We need the inboard leg of a wheel fork for a tiling robot, 800 a year. Measure from the axle's centre, y up.

The axle runs in a 6204-2RS bearing (20 × 47 × 14, sealed on both sides), pushed in from the wheel's side; the axle's 27 mm head lies on the far side. The leg is held against the end of a steel crown block, 100 wide and 25 high, whose underside is at y 162. The block offers M8 threads at x ±34 and 6 mm dowels at x ±17, all at y 174.5.

A drive motor, 62 mm round and 60 mm square behind, passes through the leg at y 124. Its cables leave upward through a groove in the block, 16 wide and 9 high, on the centre line.

The leg takes 2 kN upward and 1 kN sideways at the axle. Expect wet cement dust.

Sideways load governs. The leg hangs from a stiff block and the axle end can tilt, so bending grows toward the top, where the motor's opening also takes the most metal.

I use 16 mm S235. The opening is 66 mm square, which leaves 2 mm round the gearbox. At its upper edge, y 157, about 39 mm of width remains: 1,000 × 157 / (39 × 16² / 6) = 94 MPa, well under the yield of 235.

The laser cuts outline, opening and a 16 mm cable notch up to y 171, level with the top of the groove. Milling then adds only what needs accuracy. The bearing seat is 47 mm wide and 14 deep, and the 2 mm lip left behind it has a 41 mm hole that clears the axle's head.

The M8 heads are sunk 8.5 mm, so they lie below the face. The dowels fix the leg's position, and the screws only clamp.

Wet cement dust would rust bare S235, so the leg is painted after milling. The bearing seat, the dowel holes and the faces that the screws clamp are masked. At assembly the seat and the dowel holes are greased lightly, but the clamped faces stay dry, as grease would spoil the screws' thread locker and the joint's grip. Once the screws are tight, paint is touched up round the joint and the screw heads. Dust can reach the bearing through the 41 mm hole, so its own seals must keep it out.

The part in build123d (millimetres):

```python
"""Inner cheek."""

from types import SimpleNamespace as Sizes
from build123d import *

CLEAR = {3: 3.4, 4: 4.5, 5: 5.5, 6: 6.6, 8: 9, 10: 11, 12: 13.5}
COUNTERBORE = {4: 7.6, 5: 9.5, 6: 11, 8: 14.5, 10: 17.5}
EDGE = 0.5  # lead-in on turned edges
DECK_Z = 330
DECK_T = 15
UNDER_DECK = DECK_Z - DECK_T
WHEEL_D = 180
AXLE_Z = WHEEL_D / 2
AXLE_D = 20
MODULE = 2
WHEEL_TEETH = 70
MOTOR_TEETH = 54
DRIVE_RISE = MODULE * (WHEEL_TEETH + MOTOR_TEETH) / 2
SLEW = Sizes(bore=55, split=85, d=120, h=15, inner_pcd=65, outer_pcd=105, holes=8, sunk=5.4, inner_land=77, outer_land=93)  # crossed roller ring RU85
STEER_FACE = 20
RING_SEAT_T = 3
LEAD_WAY = 16
LEAD_WAY_H = 9
FORK_TOP = UNDER_DECK - RING_SEAT_T - SLEW.h - STEER_FACE
FORK_W = 100
FORK_T = 25
CHEEK_T = 16
CHEEK_SCREWS, CHEEK_DOWELS = ([(x, FORK_TOP - FORK_T / 2 - AXLE_Z) for x in (-reach, reach)] for reach in (34, 17))
FORK_DOWEL = 6
WHEEL_BEARING = (AXLE_D, 47, 14)  # 6204
SERVO = Sizes(d=62, pilot=40, pilot_depth=4, hole=28, pcd=52, shaft=14, key=5, flange=90, flange_pcd=76, flange_pilot=50)  # size 60 planetary gearbox
CASE_KNEE = 128
CUT = Mode.SUBTRACT


def mirrored(half):
    """An outline from its half on +x."""
    return half + [(-x, y) for x, y in reversed(half)]


def level(z):
    return Plane.XY.offset(z)


def outline(points, plane=Plane.XY, corner=0):
    with BuildSketch(plane) as sketch:
        Polygon(*(points if area_of(points) > 0 else points[::-1]), align=None)
        if corner:
            fillet(sketch.vertices(), corner)
    return sketch.sketch


def area_of(points):
    return sum(a[0] * b[1] - b[0] * a[1] for a, b in zip(points, points[1:] + points[:1])) / 2


def broken(points, edge=EDGE):
    """A turned section of (diameter, z) as (radius, z), its square outside corners chamfered."""
    corners, out = [Vector(d / 2, z) for d, z in points], []
    for k, b in enumerate(corners):
        into, onward = (b - corners[k - 1]).normalized(), (corners[(k + 1) % len(corners)] - b).normalized()
        outside = edge and b.X > 0 and into.cross(onward).Z * area_of(points) > 0 and abs(into.dot(onward)) < 0.1
        out += [b - into * edge, b + onward * edge] if outside else [b]
    return [(p.X, p.Y) for p in out]


def turned(points, edge=EDGE):
    return outline(broken(points, edge), Plane.XZ)


def discs(plane, spots, d):
    with BuildSketch(plane) as sketch:
        with Locations(*spots):
            Circle(d / 2)
    return sketch.sketch


def block(x, y, z, corner=0, mode=Mode.ADD):
    """A block between two values on each axis, its upright edges rounded."""
    extrude(outline([(x[0], y[0]), (x[1], y[0]), (x[1], y[1]), (x[0], y[1])], level(z[0]), corner), z[1] - z[0], mode=mode)


def span(width, middle=0):
    return middle - width / 2, middle + width / 2


def drill(plane, spots, d, depth):
    """Holes that go down from the plane; a negative depth goes up."""
    extrude(discs(plane, spots, d), -depth, mode=CUT)


def counterbore(plane, spots, m, sunk, depth):
    drill(plane, spots, CLEAR[m], depth)
    drill(plane, spots, COUNTERBORE[m], sunk)


def cheek_outline(r, knee, top_x, top, z=0):
    """Round about the axle, straight up to the knee, then narrowing to the top."""
    with BuildSketch(level(z)) as sketch:
        with BuildLine():
            Polyline(*mirrored([(r, 0), (r, knee), (top_x, top)]))
            ThreePointArc((-r, 0), (0, -r), (r, 0))
        make_face()
    return sketch.sketch


def wheel_bearing_seat():
    _, d, width = WHEEL_BEARING
    revolve(turned([(0, 0), (d + 2 * EDGE, 0), (d, EDGE), (d, width), (d - 6, width), (d - 6, CHEEK_T), (0, CHEEK_T)], 0), mode=CUT)


def inner_cheek_blank():
    with BuildPart() as blank:
        extrude(cheek_outline(FORK_W / 2 + 5, CASE_KNEE, FORK_W / 2, FORK_TOP - AXLE_Z), CHEEK_T)
        block(span(SERVO.d + 4), span(SERVO.d + 4, DRIVE_RISE), (0, CHEEK_T), 6, CUT)
        block(span(LEAD_WAY), (DRIVE_RISE, FORK_TOP - FORK_T + LEAD_WAY_H - AXLE_Z), (0, CHEEK_T), 7, CUT)
    return blank.part


with BuildPart() as cheek:
    add(inner_cheek_blank())
    wheel_bearing_seat()
    counterbore(level(CHEEK_T), CHEEK_SCREWS, 8, 8.5, CHEEK_T)
    drill(level(CHEEK_T), CHEEK_DOWELS, FORK_DOWEL, CHEEK_T)

result = cheek.part
```
